This winding supplies the sockets of a welder generator: 400/230 V star at 11.5 A, with one phase, L3, good for 20 A alone; a 48 V tap for the regulator; and 110 V at 20 A with an earthed middle.

- Two poles at 3,000 rpm; the flux gives 2.4 V a turn in a phase.
- Core: 36 slots, 140 long. Each is lined, 7.4 wide, and free from radius 73.3 outward.
- An insulating channel closes the slot at radius 86. Its legs, 0.5 thick, begin at radius 81. It ends 13 mm past the core.
- An insulating barrier covers another winding, which feeds the welding terminals: a sleeve of inside radius 87.6, then a flange out to radius 113, whose outer face is 27.5 mm from the core. The end turns must stay 7 mm inside the flange's edge.
- The rotor must pass through at radius 69.3. The housing leaves room for end turns to radius 116 and 50 mm from the core.
- Fan-cooled, class H. 400 a year.

230 / 2.4 gives 96 turns a phase, which is 16 conductors in each of its 12 slots. The 48 V tap is looped out after 20 turns, which is within a coil: whole coils of 16 turns would give 38 or 77 V. The winding is of enamelled copper, laid into the slots and varnished.

L3 sets the wire. Two strands of 1.32 give 2.7 mm2, or 7.3 A/mm2 at 20 A. L1 and L2 use thinner wire, and the space saved in their slots holds the 56 turns for 110 V.

The coil sides fill the slot from radius 73.3 to 86 and narrow to 6.4 mm between the channel's legs. That is 89 mm2, about half of it copper in L3's slots.

The end turns can't simply bulge outward, because the other winding is there. They stay inside radius 87.6 up to the barrier's flange, then spread over it to radius 106, 7 mm short of its edge. They end 44 mm from the core. Nothing comes inside radius 73.3, so the rotor passes.

CAD program (build123d, mm):

```python
"""Auxiliary winding. Star, 96 turns a phase, 400 V, with a 48 V tap for the regulator; L3 is of thicker wire, for 20 A at 230 V.
The slots of L1 and L2 also hold 56 turns for 55-0-55 V, whose middle is joined to the earthed star point."""

import math
from build123d import *

ADD = Mode.ADD
CORE_Z = (110, 250)
SLOTS = 36
SLOT = 8
SLOT_SPAN = (71.5, 96.5)
LINER = 0.3
WEDGE = 1.5
LAYER_GAP = (86, 87.5)
END_TURNS = (6, 26)
AUXILIARY_TURNS = (106, 44)  # radius and overhang; the copper of 7.5 slots, which crosses in the end turns at 5/6 pitch, fills 0.45 of either ring
SEPARATOR_LEG, BARRIER_R, BARRIER_T, BARRIER_LAP = (5, 0.5), LAYER_GAP[1] + 0.1, 1.5, 7  # reinforced insulation between the windings: 1.5 through it, and 7 round every edge


def about(size, middle=0):
    return middle - size / 2, middle + size / 2


def rounded_wire(points, radii, closed):
    """Straight runs through the points, with an arc of the given radius at each."""
    points, turns = [Vector(p) for p in points], []
    for k, (p, r) in enumerate(zip(points, radii)):
        if r:
            a, b = (points[k - 1] - p).normalized(), (points[(k + 1) % len(points)] - p).normalized()
            half = math.radians(a.get_angle(b)) / 2
            turns.append((p + a * (r / math.tan(half)), p + (a + b).normalized() * (r / math.sin(half) - r), p + b * (r / math.tan(half))))
        else:
            turns.append((p,))
    edges = []
    for turn, following in zip(turns, turns[1:] + turns[:closed]):
        if len(turn) == 3:
            edges.append(Edge.make_three_point_arc(*turn))
        if (following[0] - turn[-1]).length > 1e-6:
            edges.append(Edge.make_line(turn[-1], following[0]))
    return Wire(edges)


def outline(*points):
    """A face through corners (u, v) or (u, v, radius)."""
    return Face(rounded_wire([p[:2] for p in points], [p[2] if len(p) > 2 else 0 for p in points], True))


def patch(u, v, r=0):
    return outline((u[0], v[0], r), (u[1], v[0], r), (u[1], v[1], r), (u[0], v[1], r))


def around(face, count, start=0):
    return [face.rotate(Axis.Z, start + 360 * k / count) for k in range(count)]


def prism(axis, span, *faces, mode=ADD):
    """Extrudes a sketch over a span of an axis. The sketch's u and v are y, z for X; x, z for Y; x, y for Z."""
    low, high = sorted(span)
    plane = {"X": Plane.YZ.offset(low), "Y": Plane.XZ.offset(-high), "Z": Plane.XY.offset(low)}[axis]
    with BuildSketch(plane) as sketch:
        add(faces)
    extrude(sketch.sketch, amount=high - low, dir=plane.z_dir, mode=mode)


def inset(span, by):
    return span[0] + by, span[1] - by


def turned(*profile, at=Location(), mode=ADD):
    """Revolves a profile of (radius, z) about the z axis of a place."""
    with BuildSketch(Plane.XZ) as sketch:
        add(outline(*profile))
    revolve(sketch.sketch.moved(at).faces(), axis=Axis.Z.located(at), mode=mode)


def separator_section():
    """A channel whose legs lap the liner beside the auxiliary coil."""
    (leg, t), wide = SEPARATOR_LEG, SLOT - 2 * LINER
    return patch((LAYER_GAP[0] - leg, LAYER_GAP[1]), about(wide)) - patch((LAYER_GAP[0] - leg, LAYER_GAP[0]), about(wide - 2 * t))


def slot_winding(side, overhang):
    """The coil sides of this section in every slot, and their end turns: a profile of radius and distance from the core."""
    with BuildPart() as winding:
        prism("Z", inset(CORE_Z, -overhang[0][1]), *around(side, SLOTS))
        turned(*[(r, CORE_Z[0] - z, *corner) for r, z, *corner in overhang])
        turned(*[(r, CORE_Z[1] + z, *corner) for r, z, *corner in overhang])
    return winding.part


inner, r, outer = SLOT_SPAN[0] + WEDGE + LINER, BARRIER_R, AUXILIARY_TURNS[0]
low, high, end = END_TURNS[0] + BARRIER_LAP, END_TURNS[1] + BARRIER_T, AUXILIARY_TURNS[1]
side = patch((inner, LAYER_GAP[0]), about(SLOT - 2 * LINER), LINER) - separator_section()

result = slot_winding(side, [(inner, low), (r, low), (r, high), (outer, high, 3), (outer, end, 3), (inner, end, 8)])
```
